Design the mount that holds a ducted thruster on the outer face of an ROV's port side plate. 40 a year, no moulds. Sizes in mm; y aft and z up from the vehicle's datum.

- Thruster pad: centre at y 513.7, z 122.6, parallel to the plate, with the thruster's axis 50.5 outboard of it. Four M3 threads on a 19 square and a 10.4 square recess, 1.3 deep, all turned 35° so that the tail points up.
- The pad may stand up to 18 off the plate, which keeps the duct within the vehicle's width of 415.
- Plate: M4 threads at y 459 and 556, each at z 125 and 139; an 8 mm hole at y 540, z 132.
- The duct, 97 across and 46 long, hides the plate between about y 468 and 535 at that height.
- Loads: 50 N along the thruster's axis; 150 N upward at the axis when someone lifts the vehicle by the duct.
- It must come off from outside with the thruster on it. Fresh and salt water.

The duct hides the middle of the plate, so the bracket is a bar, 113 x 28 mm, whose M4 screws lie ahead of the duct and behind it. A driver reaches all four with the thruster in place.

The turned screw square reaches below the bar, so a 42 mm round boss surrounds it. The M3 screws go in from the plate's side, with their heads in seats 2 mm deep, before the bracket is mounted. A 10 mm square key, 1 mm high and turned 35°, sets the tilt. A 7.7 mm peg finds the plate's hole and places the bracket while the screws start.

Lifting by the duct gives 150 N x 57.5 mm = 8.6 Nm. The pad lies nearer the aft screws, 42 mm against 55, so that end takes 56% as twist: 4,860 / (0.28 x 28 x 7²) = 13 MPa in the 7 mm thick bar, which sintered PA12 bears. The lower M4 screw there sees about 210 N, the forward one less.

The model, in FreeCAD:

```python
"""Port middle bracket."""

import math
import FreeCAD as App
import Part
from FreeCAD import Vector

SIDES = (1, -1)  # port, starboard
CLEAR = {2.5: 2.9, 3: 3.4, 4: 4.5, 5: 5.5}  # ISO 273 clearance holes
LEAD_IN = 0.5
TENON_Z = 132
TENON_H = 30
PAD_X, PAD_Z, PAD_SQUARE, PAD_KEY = 50.5, 4.5, 19, 10
THRUSTERS = {"front": (117, 123, 30, 16), "middle": (510, 120, 0, -35), "rear": (918, 123, -30, 12)}
PAD_RISE = {"front": 17.5, "middle": 7, "rear": 19}  # of the pad's middle over the plate
PEG_D, PEG_L = 8, 4
FLAT_Y, FLAT_BOSS_D, FLAT_PEG_Y, FLAT_GRIP = (451, 564), 42, 540, 5
FLAT_SCREWS = [(y, TENON_Z + side * 7) for y in (FLAT_Y[0] + 8, FLAT_Y[1] - 8) for side in SIDES]  # ahead of the duct and behind it


def sin(angle):
    return math.sin(math.radians(angle))


def cos(angle):
    return math.cos(math.radians(angle))


def on_plate(station):
    """The middle of the thruster's pad, as the vehicle's y and z."""
    y, z, toe, tilt = THRUSTERS[station]
    return (round(y + PAD_X * sin(toe) + PAD_Z * cos(toe) * cos(tilt), 2), round(z - PAD_Z * sin(tilt), 2))


PAD_HOLES = [(a * PAD_SQUARE / 2, b * PAD_SQUARE / 2) for a in SIDES for b in SIDES]


def make_port_middle_bracket():
    """Carries the middle thruster, and is screwed on from outside at both ends. Drawn flat: x is the vehicle's y (aft), y is its z (up), and z points outboard from the plate's outer face."""
    pad, tilt, thick = on_plate("middle"), THRUSTERS["middle"][3], PAD_RISE["middle"]
    height = TENON_H - 2
    plate = Part.makeBox(FLAT_Y[1] - FLAT_Y[0], height, thick, Vector(FLAT_Y[0], TENON_Z - height / 2, 0))
    corners = [e for e in plate.Edges if abs(e.CenterOfMass.z - thick / 2) < 1e-6]
    plate = plate.makeFillet(3, corners)
    boss = Part.makeCylinder(FLAT_BOSS_D / 2, thick, Vector(*pad, 0))

    pad_place = App.Placement(Vector(*pad, thick), App.Rotation(Vector(0, 0, 1), -tilt))
    key = Part.makeBox(PAD_KEY, PAD_KEY, 1, Vector(-PAD_KEY / 2, -PAD_KEY / 2, 0))
    key = key.transformed(pad_place.toMatrix())

    peg = Part.makeCylinder(PEG_D / 2 - 0.15, PEG_L, Vector(FLAT_PEG_Y, TENON_Z, -PEG_L))
    peg = peg.makeChamfer(LEAD_IN, [e for e in peg.Edges if abs(e.CenterOfMass.z + PEG_L) < 1e-6])

    holes = []
    for x, y in PAD_HOLES:
        at = pad_place.multVec(Vector(x, y, -thick))
        holes.append(Part.makeCylinder(CLEAR[3] / 2, thick, at))
        holes.append(Part.makeCylinder(3.1, thick - FLAT_GRIP, at))
    for x, y in FLAT_SCREWS:
        holes.append(Part.makeCylinder(CLEAR[4] / 2, thick, Vector(x, y, 0)))

    bracket = plate.fuse(boss).removeSplitter()
    bracket = bracket.multiFuse([key, peg]).removeSplitter()
    return bracket.cut(holes).removeSplitter()


result = make_port_middle_bracket()
Part.show(result)
```
